The encoder needs a rating label with its type, supply, pulse count and wire colours, readable for the product's life near oily machines.

It goes on the painted steel cover, a cylinder 40 mm across. Heights are from the housing's front face: the cover's straight side runs from 6.2 to 28.5. Two countersunk screws, 4.4 mm across, stand at height 9.5, 120° apart round the cover, and the label goes between them without covering either.

One limit is easy to miss: the machine's mounting screws slide past the cover here, and their heads clear it by only 0.2 mm. Order quantity is 50,000 a year.

Polyester film resists oil and lies flat on a curve. It comes on a roll with its adhesive and is cut on a steel-rule die, which is cheap to make and quick to change.

The film is 0.1 thick, half of the 0.2 that the screw heads leave. It covers 100° of the cover, about 35 mm along the curve. The two screws leave about 107° between their countersinks, so about 2.6 mm is left over in all for placing it by hand.

It is 18 wide and lies between heights 8 and 26, on the straight side and clear of the cover's rounded end, where it would crease. The corners have a 1 mm radius, as sharp ones lift first.

The model, in build123d:

```python
"""Label, drawn on the cover's axis: z = 0 is the middle of its width, at height 17, and +z points to the rear."""

from build123d import *

HOUSING_D = 40
LABEL_ARC = 100
LABEL_W = 18
LABEL_T = 0.1
LABEL_R = 1

with BuildPart() as label:
    with BuildSketch(Plane.XZ), Locations((HOUSING_D / 2, 0)):
        Rectangle(LABEL_T, LABEL_W, align=(Align.MIN, Align.CENTER))
    revolve(axis=Axis.Z, revolution_arc=LABEL_ARC)
    fillet(label.edges().sort_by(SortBy.LENGTH)[:4], LABEL_R)

result = label.part
```
